Ten of these sit round a bass drum's shell. Each steadies the middle of a long tension rod and steers its tip toward a thread further on. The rod's pull does not pass through it.

- Seat: a shell of 277.8 mm radius with a 6 mm wall, and two 8 mm holes 76 mm apart along the drum.
- Fixing: M4 x 12 screws from inside, with 16 mm washers. Washer and lock washer take up 2.1 mm. They must clamp the wood.
- Rod: its axis is 16.85 mm above the seat. The shank is 4.7 mm and the thread, which passes through first, 5.44 mm.
- The drum can lie on hoops of 289 mm radius. The lowest of these parts are 18° from the bottom and mustn't touch the floor.
- Visible, bright, in a 1960 style.
- 30,000 a year.

With no pull to carry, and 30,000 wanted, this is a thin-walled zinc die casting with a nickel finish. The side walls are 1.8 mm, the underside is open, and 1.5° of draft frees it from the die.

Two slides form the rod's bore and meet in the middle, so it narrows from 6.8 mm at the mouths to 5.9 mm: a lead-in at each end, and a throat that still passes the 5.44 mm thread. Between the bosses a web guides the rod above and below, where the tip could otherwise stray into the hollow.

Two bosses enter the shell's holes and stop 1.5 mm short of its inside, so the washers bear on wood. About 8 mm of M4 thread engages.

At 22.5 mm high and 20 mm wide, the body clears the floor by 1 mm. The bow-tie waist dips only 1.7 mm, because the bore's top already lies 19.8 mm above the seat.

The model, in FreeCAD:

```python
"""Lug."""

from math import atan, cos, radians, sin, tan
import FreeCAD as App
import Part
from FreeCAD import Vector

SHELL_R = 277.8
SHELL_DEPTH = 355.6
SHELL_WALL = 6  # three plies laminated in a mould, their butt seams staggered
HOOP_R = 289
CLAW_T = 2
SEAT_DEEP = 0.6  # not in this part: the rod's barrel sinks so deep into the claw that hooks over the hoop
BARREL_D = 8.5
ROD_R = HOOP_R + CLAW_T - SEAT_DEEP + BARREL_D / 2
LUG_LONG, LUG_WIDE = 108, 20
LUG_HIGH = 22.5  # the lowest two stay inside the hoops' floor line
WAIST_LONG, WAIST_IN = 56, 2.5
WAIST_DIP = 1.7
LUG_ROUND = 2
LUG_WALL, LUG_ROOF = 1.8, 1.1
FOOT_OUT, FOOT_HIGH, FOOT_ROUND, NOTCH_Y = 2.5, 3.5, 1.8, 4.5
FLUTE_R, FLUTE_DEEP, FLUTE_Y, FLUTE_FAN = 0.9, 0.4, 2.7, 2
MIDDLE_FLUTE, OUTER_FLUTE = (10, 47), (13, 44)
GUIDE_D, GUIDE_DRAFT = 6.8, 0.5  # one bore from end to end, narrowest in the middle
WEB_T, WEB_Z = 3.6, 11.5  # carries the bore from boss to boss, so that the rod's tip can't stray
BOSS_X = 38
BOSS_D = 7.4
BOSS_DRAFT = 1.5
BOSS_DROP = SHELL_WALL - 1.5  # the bosses stop short, so the washers clamp only wood
LUG_THREAD = 4
LUG_PITCH = 0.7
LUG_TAPPED = 10.5
LUG_DRILLED = 13
DRAFT = 1.5

ORIGIN = Vector(0, 0, 0)
X, Y, Z = Vector(1, 0, 0), Vector(0, 1, 0), Vector(0, 0, 1)


def shell_below():
    """The shell's outside, as a fitting that stands on it sees it."""
    shell = Part.makeCylinder(SHELL_R, SHELL_DEPTH, Vector(0, 0, -SHELL_DEPTH / 2))
    return shell.rotated(ORIGIN, Y, 90).translated(Vector(0, 0, -SHELL_R))


def waisted(level, dip, length, up, inset=0):
    """Edges along x at the given level, with a smooth dip in the middle; inset moves them sideways, towards up."""
    bend = 2 * atan(2 * dip / WAIST_LONG)
    radius = WAIST_LONG / 4 / sin(bend)
    left = [(inset - length / 2, level + inset)]
    for angle in (0, bend / 2, bend):
        left.append((
            (radius + inset) * sin(angle) - WAIST_LONG / 2,
            (radius + inset) * cos(angle) + level - radius,
        ))
    right = [(-x, y) for x, y in reversed(left)]
    p = [Vector(x, 0, 0) + up * y for x, y in (*left, (0, level - dip + inset), *right)]
    return [
        Part.LineSegment(p[0], p[1]).toShape(),
        Part.Arc(p[1], p[2], p[3]).toShape(),
        Part.Arc(p[3], p[4], p[5]).toShape(),
        Part.Arc(p[5], p[6], p[7]).toShape(),
        Part.LineSegment(p[7], p[8]).toShape(),
    ]


def lug_block(out, high, dip, edge):
    """A drafted bow-tie block that stands out from the lug's side by out."""
    long, half = LUG_LONG + 2 * out, LUG_WIDE / 2 + out
    spread = tan(radians(DRAFT))  # the block has its nominal size at z = 0, and starts 1 below
    x, y = long / 2 + spread, half + spread

    def outline(z):
        inset = (z + 1) * spread
        edges = waisted(-y, -WAIST_IN, 2 * x, Y, inset)
        edges.append(Part.LineSegment(Vector(x - inset, inset - y, 0), Vector(x - inset, y - inset, 0)).toShape())
        edges += [e.rotated(ORIGIN, Z, 180) for e in edges]
        return Part.Wire([e.translated(Vector(0, 0, z)) for e in edges])

    top = high + 1 if dip else high  # a dipped top is cut from a taller block
    block = Part.makeLoft([outline(-1), outline(top)], True, True)
    if dip:
        rest = Part.makePolygon([
            Vector(long, 0, high),
            Vector(long, 0, 2 * high),
            Vector(-long, 0, 2 * high),
            Vector(-long, 0, high),
        ])
        above = Part.Face(Part.Wire(waisted(high, dip, 2 * long, Z) + rest.Edges))
        above = above.translated(Vector(0, -LUG_WIDE, 0)).extrude(Vector(0, 2 * LUG_WIDE, 0))
        block = block.cut(above)

    def rounded(e):
        c = e.CenterOfMass
        at_end = abs(c.x) > long / 2 - 1 and c.z > 0
        at_side = abs(c.y) > 1 and c.z > high - dip - 1
        return at_end or at_side

    return block.makeFillet(edge, [e for e in block.Edges if rounded(e)])


def lug_guides():
    """The two halves of the bore that guides the rod, each a funnel from an end to the middle."""
    deep = LUG_LONG / 2
    right, left = (
        Part.makeCone(
            GUIDE_D / 2,
            GUIDE_D / 2 - deep * tan(radians(GUIDE_DRAFT)),
            deep,
            Vector(side * LUG_LONG / 2, 0, ROD_R - SHELL_R),
            Vector(-side, 0, 0),
        )
        for side in (1, -1)
    )
    return right.fuse(left)


def lug_flute(start, end):
    """A round groove that follows the lug's top between two places along it."""
    level = LUG_HIGH + FLUTE_R - FLUTE_DEEP
    crest = waisted(level, WAIST_DIP, LUG_LONG, Z)
    stretch = sum(e.Length for e in crest) / LUG_LONG  # places are measured along the crest
    hollow, rise = crest[2], crest[3]

    def along(e, length):
        return e.valueAt(e.getParameterByLength(length))

    inner = hollow.Length / 2 + start * stretch
    outer = Vector(LUG_LONG / 2 - (LUG_LONG / 2 - end) * stretch, 0, level)
    waist_end = Vector(WAIST_LONG / 2, 0, level)
    turn = Vector(WAIST_LONG / 4, 0, level - WAIST_DIP / 2)
    path = Part.Wire([
        Part.LineSegment(outer, waist_end).toShape(),
        Part.Arc(waist_end, along(rise, rise.Length / 2), turn).toShape(),
        Part.Arc(turn, along(hollow, (hollow.Length + inner) / 2), along(hollow, inner)).toShape(),
    ])
    profile = Part.Wire([Part.makeCircle(FLUTE_R, outer, X)])
    return path.makePipeShell([profile], True, False)


def lug_outside():
    outside = lug_block(0, LUG_HIGH, WAIST_DIP, LUG_ROUND).fuse(lug_block(FOOT_OUT, FOOT_HIGH, 0, FOOT_ROUND))
    middle, outer = lug_flute(*MIDDLE_FLUTE), lug_flute(*OUTER_FLUTE)
    flutes = [middle]
    for side in (-1, 1):
        flutes.append(outer.rotated(ORIGIN, Z, side * FLUTE_FAN).translated(Vector(0, side * FLUTE_Y, 0)))
    notches = [  # notches in the foot's ends
        Part.makeCylinder(FLUTE_R, 2 * FOOT_OUT, Vector(LUG_LONG / 2, y, FOOT_HIGH), X)
        for y in (-NOTCH_Y, 0, NOTCH_Y)
    ]
    for tool in (*flutes, *notches):
        outside = outside.cut(tool).cut(tool.rotated(ORIGIN, Z, 180))
    return outside


def lug_bosses():
    high = BOSS_DROP + LUG_HIGH - LUG_ROOF
    boss = Part.makeCone(
        BOSS_D / 2,
        BOSS_D / 2 + high * tan(radians(BOSS_DRAFT)),
        high,
        Vector(-BOSS_X, 0, -BOSS_DROP),
    )
    return boss.fuse(boss.translated(Vector(2 * BOSS_X, 0, 0)))


def lug_room():
    def round_boss(e):
        c = e.CenterOfMass
        return abs(abs(c.x) - BOSS_X) < 0.1 and abs(c.y) < 0.1 and c.z > 0

    block = lug_block(-LUG_WALL, LUG_HIGH - LUG_ROOF - FLUTE_DEEP, WAIST_DIP - FLUTE_DEEP, 0.5)
    room = block.cut(lug_bosses())
    room = room.makeFillet(0.8, [e for e in room.Edges if round_boss(e)])
    low = WEB_T / 2
    top = low + (LUG_HIGH - WEB_Z) * tan(radians(DRAFT))
    web = Part.Face(Part.makePolygon([
        Vector(-BOSS_X, -low, WEB_Z),
        Vector(-BOSS_X, low, WEB_Z),
        Vector(-BOSS_X, top, LUG_HIGH),
        Vector(-BOSS_X, -top, LUG_HIGH),
        Vector(-BOSS_X, -low, WEB_Z),
    ])).extrude(Vector(2 * BOSS_X, 0, 0))
    return room.cut(web)


lug = lug_outside().cut(lug_room()).cut(shell_below()).fuse(lug_bosses()).cut(lug_guides())
for diameter, deep in ((LUG_THREAD, LUG_TAPPED), (LUG_THREAD - LUG_PITCH, LUG_DRILLED)):
    for x in (-BOSS_X, BOSS_X):
        lug = lug.cut(Part.makeCylinder(diameter / 2, deep, Vector(x, 0, -BOSS_DROP)))

result = lug.removeSplitter()
Part.show(result)
```
